The part guides three sliding jaws on top of a round air gripper.

- Datum: underside, on the body's top face (Ø100, with flats 44 from the axis at 150 and 330°), and the axis; angles from jaw 1.
- Jaws at 0, 120, 240°, soles 5.5 up. Foot 27.5 wide and 4.42 high, waist 19.92 wide, then a 27.5 wide head from 16.3 up. Travel 6 mm; outer ends 50.5 to 56.5 from the axis.
- A wedge in the middle drives the jaws: three arms 12 wide at 0, 120, 240°, Ø45 over their ends. With its 6 mm stroke it takes up the room from 6 to 21 up.
- One jaw may push up with 3,120 N or down with 2,920 N; 500 N more may press on its top.
- Body: boss Ø28, 5 high; M5 threads on Ø88 at 30, 90, 210, 270°; 4 mm dowels on Ø74 at 180, 330°, 5.5 proud.
- Customer's M5 through bolts on Ø90 at 60, 180, 300°.
- Cover above: three M2.5 screws on Ø44 at 60, 180, 300°.
- Two switches at the rim, near 150°, may stand 8 mm up into this part.
- Greased, indoors. 600 a year.

Three jaws must slide at exactly 120° and in one plane. I turn a 6061-T6 disc, 100 mm across and 16 thick, and finish all three T-slots in one clamping. Hard anodising protects the slots against wear by the steel jaws.

The slots are 28 wide and 4.5 high under lips 20 apart, so foot and waist each have 0.08 mm before coating. The lips are 6 mm thick, since a jaw can lift against them with 3,120 N. Their lower edges are chamfered to clear the corners of the jaws. The top ends 0.3 mm below the jaws' heads, which keeps them from rubbing.

The 5.5 mm floor lies straight on the body, except for a narrow overhang at the body's flats, so pressure from above hardly bends it. The Ø29 centre hole clears the boss; two slip-fit dowel holes do the locating. These two must be plugged during anodising: they are reamed only 0.03 mm over size, and a hard coat 0.03 mm thick would narrow them by as much. Screw heads sink into 5.2 mm counterbores. A notch 8 high under the rim gives the switches their room.

CAD program (FreeCAD, mm):

```python
"""Guide plate."""

import math
import FreeCAD as App
import Part
from FreeCAD import Vector

DIAMETER = 100
JAW_ANGLES = (0, 120, 240)
GAP_ANGLES = tuple(a + 60 for a in JAW_ANGLES)
EDGE = 0.3
LEAD = 0.5  # lead-in chamfers
M2_5 = (2.5, 0.45, 2.05)
DRILL_POINT = 140
BODY_TURN = -30
GUIDE_BOSS_D = 28
MOUNT_R, MOUNT_D = 45, 5.5  # for M5 through bolts, ISO 273 medium
SCREW_R, SCREW_ANGLES = 44, (30, 90, 210, 270)
DOWEL_R = 37
DOWEL_ANGLES = (180, 330)
DOWEL_D = 4
DOWEL_DEPTH = 6.5
REAM_STOCK, PIN_ROOM = 0.2, 1.5  # a reamed hole is drilled so much smaller and deeper
SWITCH_YS = (1, -7.5)
NOTCH_W, NOTCH_H, NOTCH_X, NOTCH_CORNER = 15.5, 8, 37.5, 3.5
PLATE_H, RIM_CHAMFER = 16, 1
FLOOR_H, FOOT_H = 5.5, 4.5
WAIST_W, SLOT_W = 20, 28
CENTRE_D = GUIDE_BOSS_D + 1
SCREW_HOLE_D, SCREW_SEAT_D, SCREW_SEAT_DEPTH = 5.5, 9.5, 5.2
DOWEL_SLIP = 0.03
COVER_SCREW_R = 22
COVER_THREAD = 7
COVER_DRILLED = 8.5


def polar(radius, angles, z=0):
    """Points on a circle at height z."""
    return [Vector(radius * math.cos(math.radians(a)), radius * math.sin(math.radians(a)), z) for a in angles]


NOTCH_Y = sum(SWITCH_YS) / 2


def drilled(d, depth, sized, chamfer):
    """The room of a blind hole down from z = 0; sized is (diameter, depth) of its thread or reamed part."""
    top, end = sized
    return turned([(0, 0), (top / 2 + chamfer, 0), (top / 2, -chamfer), (top / 2, -end), (d / 2, -end), (d / 2, -depth),
                   (0, -depth - d / 2 / math.tan(math.radians(DRILL_POINT / 2)))])


def tapped(thread, thread_depth, depth, chamfer=EDGE):
    return drilled(thread[2], depth, (thread[0], thread_depth), chamfer)


def reamed(d, depth, over=0):
    return drilled(d - REAM_STOCK, depth + PIN_ROOM, (d + over, depth), EDGE)


def face(points):
    """A flat face from its corners."""
    return Part.Face(Part.makePolygon(points + points[:1]))


def turned(outline):
    """A solid of revolution about z from its (radius, z) corners."""
    return face([Vector(x, 0, z) for x, z in outline]).revolve(Vector(0, 0, 0), Vector(0, 0, 1), 360)


r, hole, lip, lip_z = DIAMETER / 2, CENTRE_D / 2, WAIST_W / 2, FLOOR_H + FOOT_H
plate = turned([(hole + LEAD, 0), (r - EDGE, 0), (r, EDGE), (r, PLATE_H - RIM_CHAMFER), (r - RIM_CHAMFER, PLATE_H),
                (hole, PLATE_H), (hole, LEAD)])

# Three T-slots; the lips' lower edges are chamfered to clear the ground corners of the jaws
half = [(SLOT_W / 2, FLOOR_H), (SLOT_W / 2, lip_z), (lip + EDGE, lip_z), (lip, lip_z + EDGE), (lip, PLATE_H)]
outline = half + [(-y, z) for y, z in reversed(half)]
slot = face([Vector(0, y, z) for y, z in outline]).extrude(Vector(r + 1, 0, 0))
for angle in JAW_ANGLES:
    plate = plate.cut(slot.rotated(Vector(0, 0, 0), Vector(0, 0, 1), angle))

# Notch over the switch slots
notch = Part.makeBox(r / 2, NOTCH_W, NOTCH_H, Vector(-NOTCH_X - r / 2, NOTCH_Y - NOTCH_W / 2, 0))
uprights = [e for e in notch.Edges if e.BoundBox.ZLength > NOTCH_H / 2]
notch = notch.makeFillet(NOTCH_CORNER, uprights)
plate = plate.cut(notch.rotated(Vector(0, 0, 0), Vector(0, 0, 1), BODY_TURN))

holes = [Part.makeCylinder(MOUNT_D / 2, PLATE_H + 2, p) for p in polar(MOUNT_R, GAP_ANGLES, -1)]
holes += [Part.makeCylinder(SCREW_HOLE_D / 2, PLATE_H + 2, p) for p in polar(SCREW_R, SCREW_ANGLES, -1)]
holes += [Part.makeCylinder(SCREW_SEAT_D / 2, SCREW_SEAT_DEPTH, p)
          for p in polar(SCREW_R, SCREW_ANGLES, PLATE_H - SCREW_SEAT_DEPTH)]

cover_hole = tapped(M2_5, COVER_THREAD, COVER_DRILLED)
holes += [cover_hole.translated(p) for p in polar(COVER_SCREW_R, GAP_ANGLES, PLATE_H)]

# The dowel holes go up from the underside
dowel_hole = reamed(DOWEL_D, DOWEL_DEPTH, DOWEL_SLIP).rotated(Vector(0, 0, 0), Vector(1, 0, 0), 180)
holes += [dowel_hole.translated(p) for p in polar(DOWEL_R, DOWEL_ANGLES)]

for room in holes:
    plate = plate.cut(room)

result = plate.removeSplitter()
Part.show(result)
```
